The top end of a hanging brush runs in two flange bearings, and this bracket holds both. Datum: the brush's axis, with z = 0 at the top of the brush's end disc.

The shaft is 40 in diameter. The bearings are UCF208: 130 square, 51 high, with M12 bolts on a 102 square; they align themselves. Above, the drive's torque arm takes up the space from z = 233 upward. Everything, bolt heads included, must fit between disc and torque arm.

The bracket is carried by a 120 × 120 steel tube. Its end face is parallel to the axis, 90 from it, and centred at z = 135.

The train pushes on the brush with 150 N, 627 below the disc. Brush and drive weigh about 450 N. Spray reaches everything here. 12 a year.

The brush hangs free, so the further apart the bearings are, the less they carry. The room is 233 high. The lower bearing takes 51 under the bracket, with 4 spare above the disc, and 18 stays free on top for M12 heads. That leaves 160 for the bracket.

It is a U of 8 mm S235, laser-cut and folded, 150 wide, with 160 mm flanges. The upper bearing hangs inside, under the top flange, and the lower one under the bottom flange, so their faces are 152 apart. The push then loads the lower bearing with about 0.8 kN and the upper with 0.65.

The web's outer face is 90 from the axis and lies flat on the tube, to be welded. The inner bend radius is 10, so the flange is flat to 72 from the axis and the housing, at 65, sits clear of it.

Each flange has a 60 mm hole for the shaft and four 13.5 mm bolt holes. Folding leaves the holes slightly out of line, which the self-aligning bearings accept.

CAD program (OpenSCAD, mm):

```openscad
// Brush bracket, on the brush's axis. Here z = 0 is the underside of the bottom flange, 55 above the top of the end disc.

$fn = 96;
eps = 0.01;

CLEAR_12 = 13.5;  // ISO 273, medium
UCF208_PITCH = 102;
BRACKET = [160, 150, 160];
BRACKET_T = 8;
BRACKET_R = 10;
BRACKET_WEB = 90;

reach = BRACKET[0];
w = BRACKET[1];
h = BRACKET[2];
nose = BRACKET_WEB - reach;

// The four corners of a bolt rectangle.
function grid(w, h) = [for (a = [-1, 1], b = [-1, 1]) [a * w / 2, b * h / 2]];

// A plate from x = start to the web, with its two corners at the web rounded about the bend centres.
module bend_outline(start, r) {
    bend = BRACKET_R + BRACKET_T;
    hull() {
        translate([start, bend - r])
            square([1, h - 2 * (bend - r)]);
        for (z = [bend, h - bend])
            translate([BRACKET_WEB - bend, z])
                circle(r);
    }
}

// The section of the folded sheet, in x and z.
module folded() {
    difference() {
        bend_outline(nose, BRACKET_R + BRACKET_T);
        bend_outline(nose - eps, BRACKET_R);
    }
}

module holes(d, at = [[0, 0]]) {
    for (p = at)
        translate([p[0], p[1], -eps])
            cylinder(d = d, h = h + 2 * eps);
}

module brush_bracket() {
    difference() {
        rotate([90, 0, 0])
            linear_extrude(height = w, center = true)
                folded();
        holes(60);
        holes(CLEAR_12, grid(UCF208_PITCH, UCF208_PITCH));
    }
}

brush_bracket();
```
